- Body and air cylinder of a pneumatic rotary gripper; 400 a year.
- Datum: swivel axis and front face. x runs along the racks, y up from the base; depths are behind the face.
- Two rack pistons, 15 mm diameter, 53.7 mm long, at y ±14.5, 15 deep; travel 29.2 mm, with 0.3 mm free at each end. Air to 8 bar acts on their −x ends; seals reach 7.1 mm from there.
- A 19.2 mm pinion on the axis meshes with both.
- M16 × 1 plugs enter 8 mm at +x. A plate closes −x and feeds air at (y, depth) (21, 9.2) and (4.7, 25.4). Its five M2.5 screws are at (±22.8, 3.7), (±22.8, 26.8) and (0, 3.7).
- Front bearing 28 × 7 mm, 0.5 mm proud, on a 0.2 mm shim; 337 N thrust. A rear plate with 26 mm pilot holds the other bearing; it seats 24.5 deep, on M4 screws at x ±16.5, y 0.
- Base at y −26: M5 screws at x ±22, 6 mm pins at x 0 and −32, all 25.5 deep. An 11 mm strip at x 0, parallel to the swivel axis, with a 3 mm pin 4.5 deep, can take the place of the 6 mm pins.
- Two 4 mm magnetic switches, 11 mm apart, above the upper rack. An M3 screw in the front, at x −32, y 0, holds a switch bracket.

Seals run directly in this part, so it is milled from 6061 and hard anodised, with threads and seats masked. At 400 a year a casting die would not save the machining of the bores.

The length is the sum of its contents: 53.7 + 29.2 + 8 + 0.6 = 91.5 mm. The −x end lies 44.5 mm from the axis. The seals then stop 7.9 mm short of it, while the 20 mm pinion room opens the bores only to 7.1 mm.

The rack bores are reamed straight through. The M16 × 1 thread has a 15 mm core, so it leaves the bore size alone. Each chamber has its own O-ring groove round bore and air feed; a short gallery joins the two.

The switch slots are undercut to hold the switches. Where the upper bore is under pressure, the wall below them is 1.2 mm: 0.8 MPa × 7.5 / 1.2 gives 5 MPa.

The part in CadQuery (millimetres):

```python
"""Swivel housing."""

import math
import cadquery as cq

PX, NX, PY, NY, PZ, NZ = (1, 0, 0), (-1, 0, 0), (0, 1, 0), (0, -1, 0), (0, 0, 1), (0, 0, -1)
SIDES = (1, -1)
PITCH = {2.5: 0.45, 3: 0.5, 4: 0.7, 5: 0.8, 13: 0.5}  # ISO coarse; 13 is not used here
FINE = 1  # pitch of the plug threads
DRILL_POINT = 140
LEAD = 0.3  # lead-in chamfer of seats and spigots
SEAL_LEAD = 0.4  # a side, on ends that a seal passes


class Holes:
    """Like holes: their mouths, the way into the metal, and a kind: drilled, flat, milled, reamed, bored or tapped."""

    def __init__(self, name, kind, d, depth, way, at, through=False, lead=0, lead_angle=45, tip=DRILL_POINT):
        self.name = name
        self.kind = kind
        self.d = d
        self.depth = depth
        self.way = way
        self.at = at
        self.through = through
        self.lead = lead
        self.lead_angle = lead_angle
        self.tip = tip

    @property
    def pitch(self):
        return PITCH.get(self.d, FINE)

    @property
    def core(self):
        if self.kind == "reamed":
            return round(self.d - (0.2 if self.d < 13 else 0.5), 1)
        return round(self.d - self.pitch, 2) if self.kind == "tapped" else self.d

    @property
    def core_depth(self):
        return self.depth + (0 if self.through else {"tapped": 1.6 * self.pitch, "reamed": 0.6}.get(self.kind, 0))

    @property
    def lead_depth(self):
        return self.lead / math.tan(math.radians(self.lead_angle))


def point_length(d, tip=DRILL_POINT):
    return d / 2 / math.tan(math.radians(tip / 2))


FRONT_BEARING = (15, 28, 7)  # 6902, which can take 560 N of thrust
HOUSING_X0, HOUSING_X1, HOUSING_HALF, HOUSING_BACK = -44.5, 47, 26, -30
PAD_X0, PAD_X1, PAD_HEIGHT = -27, 37.5, 0.5
EDGE_CHAMFER, WIDE_CHAMFER_X = 1.5, -36
RACK_BORE, RACK_Y, RACK_Z = 15, 14.5, HOUSING_BACK / 2
RACK_AXES = [(s * RACK_Y, RACK_Z) for s in SIDES]
SLOT_Z, SLOT_X0, SLOT_X1 = (-9.5, -20.5), -34.5, 19.5
SLOT_WIDTH, SLOT_BORE, SLOT_CENTRE = 3, 4.2, 2.2  # mouth, round channel, and depth of the channel's axis
SLOT_LEAN = 20  # the lips are straight underneath, as a tilted ball mill leaves them
SLOT_DEPTH, SLOT_CORNER = 3.9, 0.5  # the plain groove that opens the channel
ENTRY_BALL, ENTRY_DEPTH = 4, 4.4  # each entry's round floor lies just under the channel's
KEY_WIDTH, KEY_DEPTH = 11, 0.6
FLANGE_FACE, FLANGE_PILOT, FLANGE_ROOM = -24.5, 26, 0.2
FRONT_BEARING_Z, REAR_SHOULDER = -6.5, -23
SHIM = 0.2
MOUNT_Z, MOUNT_X = -25.5, 22
SLEEVE_SEAT, SLEEVE_SEAT_DEPTH = 6, 2.5  # H7, for the 6 mm locating pins in the base
DOWEL = 3
RACK_BORES = Holes("rack bores", "reamed", RACK_BORE, HOUSING_X1 - HOUSING_X0, PX, [(HOUSING_X0, *p) for p in RACK_AXES], True, SEAL_LEAD, 30)
PLUG_THREADS = Holes("plug threads", "tapped", 16, 10, NX, [(HOUSING_X1, *p) for p in RACK_AXES])
PLUG_SEATS = Holes("plug seal seats", "milled", 16.4, 2.2, NX, PLUG_THREADS.at, lead=LEAD)
FRONT_SEAT = Holes("front bearing seat", "bored", FRONT_BEARING[1], SHIM - FRONT_BEARING_Z, NZ, [(0, 0, 0)], lead=LEAD)
PINION_ROOM = Holes("pinion room", "milled", 20, 21.2, NZ, [(0, 0, 0)])
PINION_NECK = Holes("pinion neck", "drilled", 18, -HOUSING_BACK, NZ, [(0, 0, 0)], True)
PILOT_SEAT = Holes("flange pilot seat", "bored", FLANGE_PILOT, REAR_SHOULDER - FLANGE_FACE, PZ, [(0, 0, FLANGE_FACE)])
FLANGE_THREADS = Holes("flange plate threads", "tapped", 4, 8, PZ, [(s * 16.5, 0, FLANGE_FACE) for s in SIDES])
BRACKET_THREAD = Holes("switch bracket thread", "tapped", 3, 5, NZ, [(-32, 0, -PAD_HEIGHT)])
SLOT_ENTRIES = Holes("slot entries", "flat", SLOT_BORE, 3, NY, [(SLOT_X1, HOUSING_HALF, z) for z in SLOT_Z])
MOUNT_THREADS = Holes("mounting threads", "tapped", 5, 8, PY, [(s * MOUNT_X, -HOUSING_HALF, MOUNT_Z) for s in SIDES])
MOUNT_SEATS = Holes("locating pin seats", "milled", SLEEVE_SEAT, SLEEVE_SEAT_DEPTH + KEY_DEPTH, PY, [(x, -HOUSING_HALF, MOUNT_Z) for x in (0, -32)])
MOUNT_PIN = Holes("strip pin hole", "reamed", DOWEL, 3, PY, [(0, -HOUSING_HALF + KEY_DEPTH, -4.5)])
PLATE_SCREW = 2.5
PLATE_SCREW_EDGE = 3.2
PLATE_SCREW_Z = (-PAD_HEIGHT - PLATE_SCREW_EDGE, HOUSING_BACK + PLATE_SCREW_EDGE)
PLATE_SCREWS = [(s * (HOUSING_HALF - PLATE_SCREW_EDGE), z) for z in PLATE_SCREW_Z for s in SIDES] + [(0, PLATE_SCREW_Z[0])]
BYPASS_START = (20.5, -23.2)
BYPASS_ANGLE = 8
BYPASS_LENGTH = 16
BYPASS_WAY = (-math.cos(math.radians(BYPASS_ANGLE)), -math.sin(math.radians(BYPASS_ANGLE)))
FEEDS = [(21, -9.2), tuple(p + BYPASS_LENGTH * w for p, w in zip(BYPASS_START, BYPASS_WAY))]  # where each chamber's air leaves the plate
GALLERIES, GALLERY_WIDTH, GALLERY_DEPTH = list(zip(FEEDS, RACK_AXES)), 2.5, 1.2
FACE_GROOVE = 1.5
FACE_GROOVE_DEPTH = 0.75
FACE_RADII = (9.25, 2.75)  # of the groove's middle, round a bore and round its feed
PLATE_THREADS = Holes("stop plate threads", "tapped", PLATE_SCREW, 6, PX, [(HOUSING_X0, *p) for p in PLATE_SCREWS])
FLANGE_CORNERS, FLANGE_RADIUS = [(21.2, 3.5), (12.5, 14.5)], 4


def turn(steps):
    """What lies between a turned outline and the Z axis."""
    corners = [(0, steps[0][1]), *[(d / 2, z) for d, z in steps], (0, steps[-1][1])]
    return cq.Workplane("XZ").polyline(list(dict.fromkeys(corners))).close().revolve(360, (0, 0, 0), (0, 1, 0))


def cut_holes(body, *sets):
    for h in sets:
        steps = [(h.d + 2 * h.lead, 0), (h.d, h.lead_depth), (h.d, h.depth)]
        if h.kind in ("drilled", "reamed", "tapped") and not h.through:
            steps += [(h.core, h.depth), (h.core, h.core_depth), (0, h.core_depth + point_length(h.core, h.tip))]
        hole = turn(steps).val()
        for p in h.at:
            body = body.cut(cq.Workplane(obj=hole.moved(cq.Plane(origin=p, normal=h.way).location)))
    return body


def mirrored(corners):
    """A closed outline from its right half."""
    return corners + [(-x, y) for x, y in reversed(corners)]


def seal_line(feed, axis, out=0.0):
    """What the middle of an O-ring groove encloses on the housing's stop end: a rack bore and its feed."""
    big, small = (r + out for r in FACE_RADII)
    along = math.atan2(feed[1] - axis[1], feed[0] - axis[0])
    spread = math.acos((big - small) / math.dist(feed, axis))

    def rim(centre, r, angle):
        return centre[0] + r * math.cos(angle), centre[1] + r * math.sin(angle)

    return (
        cq.Workplane("YZ", origin=(HOUSING_X0, 0, 0))
        .moveTo(*rim(axis, big, along + spread))
        .threePointArc(rim(axis, big, along + math.pi), rim(axis, big, along - spread))
        .lineTo(*rim(feed, small, along - spread))
        .threePointArc(rim(feed, small, along), rim(feed, small, along + spread))
        .close()
        .extrude(FACE_GROOVE_DEPTH)
    )


def switch_channel(z):
    lean, r = math.radians(SLOT_LEAN), SLOT_BORE / 2
    lip = [(r * math.sin(lean), r * math.cos(lean)), ((r - SLOT_WIDTH / 2 * math.cos(lean)) / math.sin(lean), SLOT_WIDTH / 2)]
    other = [(y, -z) for y, z in reversed(lip)]
    return (
        cq.Workplane("YZ", origin=(SLOT_X0, HOUSING_HALF - SLOT_CENTRE, z))
        .polyline([*lip, *other])
        .threePointArc((-r, 0), lip[0])
        .close()
        .extrude(SLOT_X1 - SLOT_X0)
    )


def flange_recess(room=0.0):
    return (
        cq.Workplane("XY", origin=(0, 0, HOUSING_BACK))
        .polyline(mirrored([(x, -y) for x, y in reversed(FLANGE_CORNERS)] + FLANGE_CORNERS))
        .close()
        .offset2D(room, "intersection")
        .extrude(FLANGE_FACE - HOUSING_BACK)
        .edges("|Z")
        .fillet(FLANGE_RADIUS + room)
    )


wide = EDGE_CHAMFER + PAD_HEIGHT
side = [(HOUSING_X0, HOUSING_BACK), (HOUSING_X1, HOUSING_BACK), (HOUSING_X1, -PAD_HEIGHT), (PAD_X1 + PAD_HEIGHT, -PAD_HEIGHT),
        (PAD_X1, 0), (PAD_X0, 0), (PAD_X0 - PAD_HEIGHT, -PAD_HEIGHT), (HOUSING_X0, -PAD_HEIGHT)]
part = cq.Workplane("XZ").polyline(side).close().extrude(HOUSING_HALF, both=True)

for s in SIDES:
    edge = s * HOUSING_HALF
    for size, end in ((EDGE_CHAMFER, HOUSING_X1), (wide, WIDE_CHAMFER_X)):
        part = part.cut(
            cq.Workplane("YZ", origin=(HOUSING_X0, 0, 0))
            .polyline([(edge, 0), (edge - s * size, 0), (edge, -size)])
            .close()
            .extrude(end - HOUSING_X0)
        )
    cone = cq.Solid.makeCone(0, wide, wide, cq.Vector(WIDE_CHAMFER_X, edge, -wide), cq.Vector(0, 0, 1))
    part = part.cut(cq.Workplane(obj=cone))

for z in SLOT_Z:
    slot = (
        cq.Workplane("XZ", origin=((SLOT_X0 + SLOT_X1) / 2, HOUSING_HALF, z))
        .slot2D(SLOT_X1 - SLOT_X0 + SLOT_WIDTH, SLOT_WIDTH)
        .extrude(SLOT_DEPTH)
        .faces("<Y")
        .edges()
        .fillet(SLOT_CORNER)
    )
    part = part.cut(slot).cut(switch_channel(z))

for x, y, z in SLOT_ENTRIES.at:
    part = part.cut(cq.Workplane("XY", origin=(x, y - ENTRY_DEPTH + ENTRY_BALL / 2, z)).sphere(ENTRY_BALL / 2))

part = part.cut(
    cq.Workplane("XY", origin=(0, -HOUSING_HALF, HOUSING_BACK))
    .box(KEY_WIDTH, KEY_DEPTH, -HOUSING_BACK, centered=(True, False, False))
)
part = part.cut(flange_recess(FLANGE_ROOM))

for feed, axis in GALLERIES:
    groove = seal_line(feed, axis, FACE_GROOVE / 2).cut(seal_line(feed, axis, -FACE_GROOVE / 2))
    gallery = (
        cq.Workplane("YZ", origin=(HOUSING_X0, 0, 0))
        .pushPoints([((feed[0] + axis[0]) / 2, (feed[1] + axis[1]) / 2)])
        .slot2D(math.dist(feed, axis) + GALLERY_WIDTH, GALLERY_WIDTH,
                math.degrees(math.atan2(feed[1] - axis[1], feed[0] - axis[0])))
        .extrude(GALLERY_DEPTH)
    )
    part = part.cut(groove).cut(gallery)

part = cut_holes(part, RACK_BORES, PLUG_THREADS, PLUG_SEATS, FRONT_SEAT, PINION_ROOM, PINION_NECK, PILOT_SEAT, FLANGE_THREADS,
                 PLATE_THREADS, BRACKET_THREAD, SLOT_ENTRIES, MOUNT_THREADS, MOUNT_SEATS, MOUNT_PIN)

result = part
```
